This partition keeps disinfectant mist away from a robot's electronics. It stands on a 4 mm aluminium shelf, under a deck 134 mm higher, between side skirts at x = ±238 mm. Taking the base's middle as origin with y forward, a round mist pot of 204 mm diameter stands at (0, 75) in front. A computer behind the partition fills x from -226 to -130 and reaches forward to y = 53; a fixing ear on its front, 20 mm wide at x = -178, goes on to y = 65. Thirteen cables cross in 14 mm grommets, and a small connector bracket hangs on the dry face. Edges close with push-on sponge seal, which has a 5 mm bulb to be squeezed by a quarter. There is no load beyond cable tugs. 200 a year.

A straight wall can't pass both the pot, whose rim comes back to y = -27, and the computer, whose ear reaches forward to 65. So the wet face runs at y = -30 and steps forward to y = 74 for x below -112. The step also stiffens the thin sheet.

It is 1.5 mm aluminium, laser-cut and folded, thin enough for the push-on seal and the grommets to grip. A bulb squeezed by a quarter leaves 3.75 mm, so the wall stops that far from shelf, deck and skirts: 468.5 mm across and 126.5 mm high.

Two feet, 160 and 30 mm long, fold 18 mm toward the dry side, where their three M4 screws stay out of the wet. The thirteen 14 mm lead holes are cut in the flat, as are two 3 mm holes for press-in studs that carry the connector bracket.

The model, in build123d:

```python
"""Splash wall. Parts the dry bay from the wet one, from shelf to deck and from side to side; z = 0 is the shelf."""

from build123d import *

BASE_W = 480
SKIRT_T = 2
WALL_X = BASE_W / 2 - SKIRT_T
SHELF_Z = 255
SHELF_T = 4
DECK_Z = 393
SHELF_TOP = SHELF_Z + SHELF_T
STRAP_T = 1.5
TOWER_SOCKET_AT = (-72, -50)
GLAND_Z = 330
TRIM_BULB = 5
TRIM_GAP = 0.75 * TRIM_BULB  # squeezes it by a quarter
SPLASH_Y, SPLASH_STEP, SPLASH_R = -30, (-112, 74), 3  # its wet face, which steps forward round the computer
SPLASH_FOOT, SPLASH_FEET, SPLASH_SCREW_XS = 18, ((30, 160), (-210, 30)), (-30, 90, -210)  # a foot is (x, length)
SOCKET_TAB_Z = 345
SOCKET_STUD_PITCH = 24
SOCKET_STUD_DROP = 32
WALL_LEAD_HOLE = 14
WALL_LEADS = {  # (x, z) of each lead's grommet in the splash wall, with z from the ground here
    "right front drop": (-128, 372), "left front drop": (-150, 372), "release": (-172, 372), "front edge": (-216, 372),
    "tank level": (-128, 345), "lidar": (-150, 345), "camera": (-172, 345), "left flank": (-216, 345),
    "pump": (-140, 315), "sounder": (-194, 315), "blower": (-96, 372), "pot level": (111, 366), "atomiser": (135, GLAND_Z),
}
BULKHEAD_X = WALL_X - TRIM_GAP
SPLASH_H = DECK_Z - TRIM_GAP - SHELF_TOP
CLEAR = {3: 3.4, 4: 4.5, 5: 5.5, 6: 6.6, 8: 9}
Z = Vector(0, 0, 1)
STANDING = (Align.CENTER, Align.CENTER, Align.MIN)
CUT = Mode.SUBTRACT


def pair(x, y=0):
    return [(-x, y), (x, y)]


def rounds(d, z0, z1, at=((0, 0),), plane=Plane.XY, mode=Mode.ADD):
    with Locations(*[plane.location * Pos(x, y, z0) for x, y in at]):
        Cylinder(d / 2, z1 - z0, align=STANDING, mode=mode)


def holes(d, z0, z1, at=((0, 0),), plane=Plane.XY):
    rounds(d, z0, z1, at, plane, CUT)


def bent(plane, path, t, r):
    """The section of a bent sheet: path is one face with sharp corners, the metal lies to its left, and r is the inside radius."""
    face = [Vector(p) for p in path]
    lefts = [Z.cross(b - a).normalized() for a, b in zip(face, face[1:])]
    back = [p + (m + n) * (t / (1 + m.dot(n))) for p, m, n in zip(face, lefts[:1] + lefts, lefts + lefts[-1:])]
    with BuildSketch(plane, mode=Mode.PRIVATE) as section:
        Polygon(*face, *reversed(back), align=None)
        for p, q, m, n in zip(face[1:], back[1:], lefts, lefts[1:]):
            outer, inner = (p, q) if m.cross(n).Z > 0 else (q, p)
            fillet(section.vertices().sort_by_distance(outer)[0], r + t)
            fillet(section.vertices().sort_by_distance(inner)[0], r)
    return section.sketch


def splash_y(x):
    """The splash wall's wet face at that x."""
    return SPLASH_STEP[1] if x < SPLASH_STEP[0] else SPLASH_Y


SPLASH_HOLES = [(x, splash_y(x) - SPLASH_FOOT + 6) for x in SPLASH_SCREW_XS]
SOCKET_STUDS = [(TOWER_SOCKET_AT[0] + x, z) for x, z in pair(SOCKET_STUD_PITCH / 2, SOCKET_TAB_Z - SOCKET_STUD_DROP)]


def splash_plan(reach, z, grow=0):
    """The splash wall's section at a height z, out to that reach on each side, and so much thicker on each face."""
    x, y = (c + grow for c in SPLASH_STEP)
    return bent(Plane.XY.offset(z), [(reach, SPLASH_Y + grow), (x, SPLASH_Y + grow), (x, y), (-reach, y)], STRAP_T + 2 * grow, SPLASH_R - grow)


with BuildPart() as part:
    extrude(splash_plan(BULKHEAD_X, TRIM_GAP), SPLASH_H - TRIM_GAP, dir=Z)
    for x, length in SPLASH_FEET:
        y = splash_y(x)
        extrude(bent(Plane.YZ.offset(x), [(y - SPLASH_FOOT, 0), (y, 0), (y, 2 * TRIM_GAP)], STRAP_T, STRAP_T), length / 2, both=True)
    for d, points in ((WALL_LEAD_HOLE, WALL_LEADS.values()), (3, SOCKET_STUDS)):
        holes(d, -SPLASH_STEP[1], STRAP_T - SPLASH_Y, [(x, z - SHELF_TOP) for x, z in points], Plane.XZ)
    holes(CLEAR[4], 0, STRAP_T, SPLASH_HOLES)

result = part.part
```
